- Fixed sleeve inside a robot's wrist neck. It carries a drive tube that turns inside it at up to 1,600 rpm.
- Datum: the rear joint face between neck and reducer; z forward, mm.
- Neck: recess 91 × 8 deep, then a bore of 70 up to z 66, then a rough cast bore of 74. An O-ring, 70 × 2.5, lies in the neck at z 8, in a rebate 77 across.
- Reducer: its flat face closes the recess at z 0, outside a bore of 62.
- Drive tube: up to 39 across. Its ball bearings, 35 × 55 × 10, stand at z 0 to 10 and z 184 to 194.
- Seal on the tube: 38 × 50 × 8, at z 12 to 20, parting two oil chambers.
- Load: a gear on the tube pushes sideways with 2,400 N, 32 mm ahead of the front bearing's middle.
- 1,000 a year.

The front bearing stands 184 mm deep in the neck, where its seat would need a long, springy boring bar. A separate turned sleeve brings both seats into one piece that can be bored from either end.

Its flange, 90 × 8 mm, fills the recess; the reducer's face traps it there, so it needs no screws, and it presses the O-ring. A land of 70.01 mm centres and holds it in the 70 mm bore up to z 60. Beyond that it is 68 mm and keeps 3 mm from the cast wall.

The sleeve must be stiff, for the gear's mesh depends on it. The front bearing carries 2,400 × 216 / 184 = 2,800 N, 129 mm beyond the land. With 68 mm outside and 46 inside, the sleeve bends by about 0.01 mm.

It must be held just as stiffly. A slip fit of 69.96 mm would give the land 0.04 mm of play over its 52 mm, and the flange, just as thick as the recess is deep, is not surely clamped. The front bearing could thus shift by 0.02 + 0.04 × 129 / 52 = 0.12 mm to either side, ten times the bend. The land is therefore 70.01 mm, a light press fit. Warming the iron neck by 60 °C opens its bore by 70 × 0.000011 × 60 = 0.046 mm, so the sleeve slides in; it is held down on the O-ring until the neck has cooled and grips it.

The load stresses it to only 15 MPa, and the press adds about 20 MPa at the land, so S355 hollow bar does. The bearing seats are 55.01 mm, a push fit, and the seal has its own 50 mm seat.

CAD program (CadQuery, mm):

```python
"""Quill."""

import cadquery as cq

LEAD_IN = 0.5  # chamfer on seats, spigots and shaft ends
LIGHT_PRESS = 0.01  # on the land's diameter: with play, the sleeve would rock in the neck
PUSH = 0.01  # play of a push fit: a bearing's standing ring, a ground pin or shank

FLANGE_D, FLANGE, D, SEAT, LENGTH, BORE = 90, 8, 70, 60, 194, 46
QUILL_SEAL = (38, 50, 8)
TUBE_BEARING = (35, 55, 10)  # 6907

# radii
flange = FLANGE_D / 2
land = (D + LIGHT_PRESS) / 2
tube = (D - 2) / 2
bearing_seat = (TUBE_BEARING[1] + PUSH) / 2
seal_seat = QUILL_SEAL[1] / 2
bore = BORE / 2

# heights of the shoulders in the bore
seal_low = TUBE_BEARING[2]
bore_low = seal_low + QUILL_SEAL[2] + 2
bore_high = LENGTH - TUBE_BEARING[2]

outside = [
    (flange - LEAD_IN, 0),
    (flange, LEAD_IN),
    (flange, FLANGE - LEAD_IN),
    (flange - LEAD_IN, FLANGE),
    (land, FLANGE),
    (land, SEAT - LEAD_IN),
    (land - LEAD_IN, SEAT),
    (tube, SEAT),
    (tube, LENGTH - LEAD_IN),
    (tube - LEAD_IN, LENGTH),
]
inside = [
    (bearing_seat + LEAD_IN, 0),
    (bearing_seat, LEAD_IN),
    (bearing_seat, seal_low),
    (seal_seat + LEAD_IN, seal_low),
    (seal_seat, seal_low + LEAD_IN),
    (seal_seat, bore_low),
    (bore + LEAD_IN, bore_low),
    (bore, bore_low + LEAD_IN),
    (bore, bore_high - LEAD_IN),
    (bore + LEAD_IN, bore_high),
    (bearing_seat, bore_high),
    (bearing_seat, LENGTH - LEAD_IN),
    (bearing_seat + LEAD_IN, LENGTH),
]

result = (
    cq.Workplane("XZ")
    .polyline(outside + inside[::-1])
    .close()
    .revolve(360, (0, 0), (0, 1))
)
```
